When the drive of a small actuator fails, a 25 kg load at 500 mm/s has to be caught at either end of its travel without breaking the bearing supports, which are sized for 3,300 N. The buffer sits round a 15 mm ball screw, at one end also round a turning 16.5 mm collar, and is held in a 22 mm hole in a lip 2.5 mm thick, behind which the hole widens to at least 24 mm and stays free to 6 mm from the lip's front; it is struck by a flat face at least 34 mm high, which at one end has an 18 mm slot from the screw downward. Two are fitted to each unit, 3,000 a year, in dry indoor air with some grease, and a fitter should be able to push in a new one by hand once the screw is out.

The load brings ½ × 25 × 0.5² = 3.1 J, and the screw and motor add more. A ring of urethane, 30 mm outside, 17.5 mm inside and 14 mm long, takes it by squashing. I estimate 4 mm at 3,300 N, about 7 MPa on the full ring and more at the slotted face; this is to be tested.

The bore clears the turning collar by at least 0.7 mm all round, as the collar ends 1.5 mm in front of the lip, where the draft has widened the bore to 17.9 mm. A neck 5 mm long enters the 22 mm hole, and a barb 0.7 mm high springs out behind the lip with 0.2 mm of play. So it is pushed in by hand, with no screws that a crash could loosen.

TPU withstands grease and is moulded. Bore and outside have 1° of draft, and two slides form the neck, as the barb would lock a plain mould. The struck edge is rounded to 1 mm.

CAD program (CadQuery, mm):

```python
"""Stopper."""

from math import radians, tan
import cadquery as cq

LEAD_IN = 0.5
DRAFT = 1
STOPPER_D, STOPPER_BORE, STOPPER_L, STOPPER_R = 30, 17.5, 14, 1
STOPPER_SEAT_D, STOPPER_SEAT_L, STOPPER_NECK_L = 22, 2.5, 5
BARB_H, BARB_PLAY = 0.7, 0.2  # the neck's barb snaps behind its seat


def stopper_section():
    """Half a stopper in (radius, length): the barbed neck below 0, the buffer above."""
    bore, neck, outside = STOPPER_BORE / 2, STOPPER_SEAT_D / 2, STOPPER_D / 2
    lean, catch = tan(radians(DRAFT)), -STOPPER_SEAT_L - BARB_PLAY
    return [(bore + lean * (STOPPER_L + STOPPER_NECK_L), -STOPPER_NECK_L), (neck - LEAD_IN, -STOPPER_NECK_L),
            (neck + BARB_H, catch - LEAD_IN), (neck + BARB_H, catch), (neck, catch), (neck, 0), (outside, 0),
            (outside - lean * STOPPER_L, STOPPER_L), (bore, STOPPER_L)]


stopper = (
    cq.Workplane("XZ")
    .polyline(stopper_section())
    .close()
    .revolve(360, (0, 0, 0), (0, 1, 0))
    .faces(">Z")
    .edges(cq.selectors.RadiusNthSelector(-1))
    .fillet(STOPPER_R)
)

result = stopper
```
